- Keeps a gear and its soft clutch bush on the end of a winding drum's shaft, in a 1:87 steam shovel kit. A second drum has the same shaft end without a gear, and needs the same finish to its end.
- Datum: tip of the shaft, measured inward along it.
- The shaft is 1.6 mm in diameter, with a flat 0.3 mm deep over the last 1.5 mm.
- The gear runs free on the round part. Its outer face lies 1.6 mm from the tip and has a 3.2 mm pocket, open toward the tip, that holds the bush.
- The gear must keep about 0.1 mm of end play.
- The house wall's inner face lies 2.6 mm beyond the tip.
- Push along the shaft: 1 N at most.
- 10,000 a year, by a plastic-kit moulder; fitted at home with tweezers.

The collar has to close the gear's pocket and still not clamp the gear. It is a polystyrene ring of 3.6 mm diameter, which covers the 3.2 mm pocket by 0.2 mm all round, so the bush can't creep out.

Its hole is D-shaped, 1.75 mm across, with 0.15 mm for cement. The flat in the hole meets the step where the shaft's own flat begins. That stops the collar 1.5 mm from the tip and leaves the gear its 0.1 mm, without any measuring by the builder. The length is also 1.5 mm, so the collar ends flush with the shaft.

The thinnest wall is about 0.9 mm. The piece is drawn along its bore, with the D formed by a plain core. On the second drum it simply finishes the shaft's end, which saves another shape in the mould.

CAD program (OpenSCAD, mm):

```openscad
// Drum collar, along y: its inner face, toward the gear, is at y = 0, and the shaft's tip at y = -1.5.

$fn = 96;

CEMENT = 0.15;
SHAFT_D = 1.6;
FLAT = 0.3;
WINCH_D = 3.6;
COLLAR_L = 1.5;

hole_r = (SHAFT_D + CEMENT) / 2;
flat_z = hole_r - FLAT;

module d_hole() {
    intersection() {
        circle(r = hole_r);
        translate([-2 * hole_r, flat_z - 4 * hole_r])
            square(4 * hole_r);
    }
}

rotate([90, 0, 0])
    linear_extrude(height = COLLAR_L)
        difference() {
            circle(d = WINCH_D);
            d_hole();
        }
```
